This part closes the hollow underside of an aluminium centrifuge rotor with a smooth face, and is the foot on which the 2.8 kg loaded rotor stands on a bench.

Heights are from the rotor body's flat bottom face, which ends at radius 101.5 mm. The hollow opens there at radius 80 mm, behind a 1 mm chamfer. Its wall passes (radius, height) 79.9, 13.1; 55.9, 47.4; 48.6, 47.4; 48.4, 57.1, and its ceiling is at 62.5 mm by the hub. Midway between the 12 tube places, blind pockets open through the hollow's cone: 12 of 14 mm, centred at 63.8, 36.2, and 12 of 22 mm, centred at 77.0, 17.3. The larger ones also cut into the lowest upright wall, from 6 mm up. The steel hub is 45 mm across from 39 mm up to that ceiling, with a 46.5 mm flange just below.

The cover must run true with the hub, and the body's rim may not be drilled. Balance weights will be bonded to it and must press outward on upright walls. It spins at 12,000 rpm, at -20 to 40 °C, and is wiped with ethanol. Quantity: 1,000 a year.

A stepped dish of this width at 1,000 a year suits injection moulding, and PA6 stands the ethanol. The 1.6 mm wall follows the hollow's sides 0.3 mm away. At full speed a moist nylon ring of 80 mm radius would grow about 0.8 mm, so the cover comes to lie against the body. Over a 22 mm pocket the wall spans free: its own pull, about 0.18 MPa, bends it some 0.1 mm at 6 MPa, which moist nylon bears.

A central boss stands on the hub's flange. Its bore narrows to 44.65 mm over the last 5 mm, a 0.35 mm press that centres the cover.

At the rim, a 6.5 mm wide bead reaches 4 mm below the body as the foot. The bead is grooved behind to keep its wall even. The flange beside it stays 0.5 mm clear of the body. Elastic adhesive fills groove and gap, seals the rim and takes up the 0.2 mm by which nylon and aluminium shrink apart in the cold.

Two near-upright walls, with 1 degree of draft, take the balance weights. On the lower wall the weights belong in line with the tubes, where the body backs it; over a pocket there is only the 1.6 mm of nylon. Shallow round flats take the ejectors.

The model, in build123d:

```python
"""Bottom cover. Origin: on the axis, under the foot bead."""

from math import radians, tan
from build123d import *

TUBE_ANGLE = 35
DRAFT = 1
BODY_H = 68
COVER_GAP = 0.3  # the hollow follows the cover's back
PLATE = 5.5
COVER_D, BEAD_W, FOOT, BOSS_D = 203, 6.5, 4, 50
WELL_R, WELL_Z = 78, 16.5  # where the lowest wall meets the cone
LEDGE_Z, LEDGE_FILLET, RECESS_R, RECESS_Z = 49.5, 3, 46.5, 60.5
MARK_D, MARK_DEPTH, DATE_D, MARK_ANGLE = 9.5, 0.2, 12, 18
RIM_MARKS, RIM_MARK_R, FLOOR_MARKS, FLOOR_MARK_R = 10, 88, 4, 34
WALL, ROOT_R = 1.6, 0.5
BOSS_LEAD, BOSS_PRESS, BOSS_LAND = 0.4, 0.35, 5  # the boss's bore narrows to a land that centres the cover on the hub
BOND = 0.5  # elastic adhesive fills the bead's groove and this gap over the flange: it seals the rim and keeps the cover from turning
HUB_H = 27.5
FLANGE_TOP = 4
HUB_D = 45
TAN = tan(radians(TUBE_ANGLE))
SLOPE = tan(radians(DRAFT))
TOP_Z = FOOT + BODY_H
SEAT_Z = TOP_Z - PLATE
HUB_Z = SEAT_Z - HUB_H
BOSS_Z = HUB_Z + FLANGE_TOP
FLOOR_Z = SEAT_Z - COVER_GAP - WALL


def section(*corners):
    """A half section in the XZ plane through corners (r, z) or (r, z, fillet)."""
    with BuildSketch(Plane.XZ) as sketch:
        Polygon(*[corner[:2] for corner in corners], align=None)
        for r, z, *radius in corners:
            if radius:
                fillet(sketch.vertices().sort_by_distance((r, z, 0))[0], *radius)
    return sketch.sketch


def dish(back):
    """Corners (r, z, fillet) of the cover's steps, from the well up to the floor, so far behind its underside."""
    knee, shoulder = back * tan(radians(TUBE_ANGLE / 2)), back * tan(radians(45 - TUBE_ANGLE / 2))
    return [(WELL_R + back, WELL_Z + knee, 1 + back),
            (WELL_R - (LEDGE_Z - WELL_Z) * TAN + shoulder, LEDGE_Z + back, LEDGE_FILLET + back),
            (RECESS_R + (RECESS_Z - LEDGE_Z) * SLOPE + back, LEDGE_Z + back, 1 if back else 2),
            (RECESS_R + back, RECESS_Z + knee, 1 + back),
            (RECESS_R - (FLOOR_Z - RECESS_Z) * TAN + shoulder, FLOOR_Z + back, 1 + back)]


under, top, rim = FOOT - BOND - WALL, FLOOR_Z + WALL, COVER_D / 2
well_foot, land = WELL_R + (WELL_Z - under) * SLOPE, (HUB_D - BOSS_PRESS) / 2
boss = [(land, top), (land, top - BOSS_LAND), ((HUB_D + BOSS_LEAD) / 2, BOSS_Z), (BOSS_D / 2, BOSS_Z, 0.8),
        (BOSS_D / 2 + (FLOOR_Z - BOSS_Z) * SLOPE / 1.5, FLOOR_Z, 1)]
bead = [(rim - BEAD_W, under, ROOT_R), (rim - BEAD_W + 0.5, 0, 1.2), (rim - FOOT * SLOPE, 0, 3), (rim, FOOT)]
groove = [(rim - WALL, FOOT), (rim - WALL - under * SLOPE, WALL, 3 - WALL),
          (rim - BEAD_W + WALL + 0.3, WALL, ROOT_R), (rim - BEAD_W + WALL, under + WALL, 1)]  # full of adhesive
with BuildPart() as cover:
    revolve(section(*boss, *reversed(dish(0)), (well_foot, under, 2.5), *bead, *groove, (well_foot + WALL, under + WALL, 0.8), *dish(WALL)))
    with BuildSketch(Plane.XY.offset(under)):  # ejector lands and the date insert's seat
        with PolarLocations(RIM_MARK_R, RIM_MARKS):
            Circle(MARK_D / 2)
        with PolarLocations(RIM_MARK_R, 1, MARK_ANGLE):
            Circle(DATE_D / 2)
    with BuildSketch(Plane.XY.offset(FLOOR_Z)):
        with PolarLocations(FLOOR_MARK_R, FLOOR_MARKS, MARK_ANGLE):
            Circle(MARK_D / 2)
    extrude(amount=MARK_DEPTH, mode=Mode.SUBTRACT)

result = cover.part
```
